- One of a pair through which a jack tilts a glass lifter's head.
- Datum: the tilt axis; y toward the glass, z up, with the head upright.
- Hub: a steel cylinder 113 mm across, its axis along y through the datum, from y = -36 to the head plate.
- Head plate: rear face at y = 34, 12.7 mm thick, top edge at z = 125. Hub and plate carry the lever.
- Wheel guard: lies on the head plate's front face, at y = 46.7, and reaches forward from there and up to z = 169.5. The lever stays behind it or above it.
- Jack pin: 20 mm, at y = 40, z = 200. The screw's eye is 31 mm wide and runs between the levers, whose inner faces are 32 mm apart.
- Load: 6.7 kN per lever, pulling backward, from 38 degrees above level (upright) to 41 degrees below (tilted flat). Double in the proof test, without permanent set.
- 120 a year.

The pin stands 75 mm above the head plate, so the lever works as a short cantilever. I cut it by laser from 12.7 mm S355, which can be welded to hub and plate.

Its foot rests on the hub for 65 mm, its front edge runs up the plate's rear face, and a step carries it over the plate's top edge. The pull therefore reaches the hub directly as well as through the plate.

The weakest section is level with the plate's top, where the lever is 42 mm deep. The upright pull bends it with about 500 N m, which gives 140 MPa with the tension included. The proof load makes that 280 MPa, below the yield of 355 MPa.

An eye of 24 mm radius leaves 14 mm round the pin. The laser cuts the hole at 18 mm, not at the finished 20 mm that the program draws. Both levers are bored and reamed together after welding, so the pin passes straight through.

CAD program (CadQuery, mm):

```python
"""Tilt lever, drawn lying flat: x runs toward the glass, y up and z through the thickness. The origin is on the tilt axis."""

from math import acos, atan2, cos, degrees, hypot, radians, sin, sqrt
import cadquery as cq

PLATE_13 = 12.7
PIN = 20
LEVER_Y, LEVER_Z, LEVER_R, LEVER_GAP = 40, 200, 24, 32
HEAD_Y = 34
HEAD_BACK = HEAD_Y + PLATE_13
HEAD_TOP = 125
HUB_R = 56.5
LEVER_FOOT, LEVER_TOE = sqrt(HUB_R**2 - (LEVER_GAP / 2) ** 2), -31


def polar(radius, angle):
    return radius * cos(radians(angle)), radius * sin(radians(angle))


def eye_outline(centre, radius, *corners):
    """A lug: corners run anticlockwise, and tangents close them round the eye."""
    def touch(corner, way):
        dx, dy = corner[0] - centre[0], corner[1] - centre[1]
        return degrees(atan2(dy, dx) + way * acos(radius / hypot(dx, dy)))
    start = touch(corners[-1], 1)
    sweep_angle = (touch(corners[0], -1) - start) % 360
    arc = []
    for k in range(3):
        dx, dy = polar(radius, start + sweep_angle * k / 2)
        arc.append((centre[0] + dx, centre[1] + dy))
    return (
        cq.Workplane("XY")
        .polyline([arc[2], *corners, arc[0]])
        .threePointArc(arc[1], arc[2])
        .close()
    )


result = (
    eye_outline(
        (LEVER_Y, LEVER_Z),
        LEVER_R,
        (LEVER_TOE, LEVER_FOOT),
        (HEAD_Y, LEVER_FOOT),
        (HEAD_Y, HEAD_TOP + 1),
        (HEAD_BACK, HEAD_TOP + 12),
        (HEAD_BACK, LEVER_Z - 29),
    )
    .moveTo(LEVER_Y, LEVER_Z)
    .circle(PIN / 2)
    .extrude(PLATE_13)
)
```
